The block holds 96 pipetting channels, 8 x 12 at 9 mm pitch. Datum: array centre; z 0 is where the tip-ejector plate rests against the block, touching no nozzle. In mm:

- Nozzles, replaceable from below: shoulder 8 diameter, 1 thick; thread M7 x 0.5, from 1.5 to 7 above the shoulder; body 6.3, ending 24.8 above the shoulder's seat. Each clamps a rubber seal, flange 6.3 x 2, by 20%. A 4 mm piston enters from above.
- Side plates at x ±56: M4 screws at y ±41, z 6 and 16. Back plate at y 48.
- 6 mm guide rods at x −28 and 36, y ±41.5. Return springs round them: 9.2 outside, 44 long at rest, about 20 solid. Their upper ends are at z 59, but z 58 at (−28, −41.5) and (36, 41.5), and descend 18.4.
- 5 mm ejector rods slide through at (±18, ±43.5).

Loading tips pushes up with 770 N. Ethanol-wiped; 300 a year.

All channels must share one pattern and one seal depth, so every thread and seat is cut from below, from one zero, in a single 112 x 96 x 30 mm block of anodised 6061.

Each bore is 6.5 mm up to a flat seat 26.4 mm above the nozzle's shoulder. The nozzle stops 1.6 mm short of it, which squeezes the 2 mm flange by 20%. Above the seat only a 4.5 mm hole remains for the piston. Threads leave 2 mm of metal between neighbours.

A recess 1.2 mm deep takes the 1 mm shoulders, so the ejector plate lands on the block's borders.

The springs stand in pockets 16 and 15 mm deep, which gives all four the same 44 mm. On the block's top they would have at most 29 mm, and the 18.4 mm stroke would drive them solid.

Strength is ample: 770 N spread over 112 mm gives 10.8 N m, about 2 MPa between the bores. The guide rods press into 5.98 mm holes, and the ejector rods have 0.2 mm of play.

The part in CadQuery (millimetres):

```python
"""Cylinder block."""

import cadquery as cq

WELL_PITCH, COLUMNS, ROWS = 9, 12, 8
BLOCK = (112, 96, 30)
BORE_D = 4.5
SEAL_Z = 27.6
NOZZLE_Z = 1.2
NOZZLE_THREAD = 7
NOZZLE_THREAD_L = 7
GUIDES = [(x, y) for x in (-28, 36) for y in (-41.5, 41.5)]  # off centre, so that the springs keep the drive plate leaning one way in its play
BUSHED, UNBUSHED, SPRING_POCKET = GUIDES[::3], GUIDES[1:3], 16  # two rods guide the plate, two only their springs
INSIDE_X = BLOCK[0] / 2
BLOCK_END_HOLES = [(y, z) for y in (-41, 41) for z in (6, 16)]
EJECT_RODS = [(x, y) for x in (-18, 18) for y in (-43.5, 43.5)]
PRESS = 0.02  # holes for m6 dowels are reamed this much under size
PITCH = {3: 0.5, 4: 0.7, 5: 0.8, 6: 1, 7: 0.5, 8: 1.25, 12: 1.5}
STANDING = (True, True, False)
SIDES = (-1, 1)


def drill(body, plane, points, *steps):
    """Cuts round holes from the plane; each step is a diameter and a depth along the plane's normal."""
    for d, depth in steps:
        body = body.cut(cq.Workplane(plane).pushPoints(points).circle(d / 2).extrude(depth))
    return body


def tap(body, plane, points, d, depth, way):
    return drill(body, plane, points, (d, way * depth), (round(d - PITCH[d], 1), way * (depth + 2 * PITCH[d])))


WELLS = [((i - (COLUMNS - 1) / 2) * WELL_PITCH, (j - (ROWS - 1) / 2) * WELL_PITCH) for j in range(ROWS) for i in range(COLUMNS)]

top = BLOCK[2]
part = (
    cq.Workplane("XY")
    .box(*BLOCK, centered=STANDING)
    .cut(cq.Workplane("XY").box(BLOCK[0], ROWS * WELL_PITCH + 1, NOZZLE_Z, centered=STANDING))
)
part = drill(part, cq.Plane.XY(), WELLS, (BORE_D, top), (NOZZLE_THREAD - PITCH[NOZZLE_THREAD], SEAL_Z), (NOZZLE_THREAD, NOZZLE_Z + NOZZLE_THREAD_L + 1))
part = (
    part.faces(">Z").workplane(origin=(0, 0, top))
    .pushPoints(BUSHED).cboreHole(6 - PRESS, 10, SPRING_POCKET)
    .faces(">Z").workplane(origin=(0, 0, top))
    .pushPoints(UNBUSHED).cboreHole(6 - PRESS, 10, SPRING_POCKET - 1)
    .faces(">Z").workplane(origin=(0, 0, top))
    .pushPoints(EJECT_RODS).hole(5.2)
)
for s in SIDES:
    part = tap(part, cq.Plane.YZ(origin=(s * INSIDE_X, 0, 0)), BLOCK_END_HOLES, 4, 9.5, -s)

result = part
```
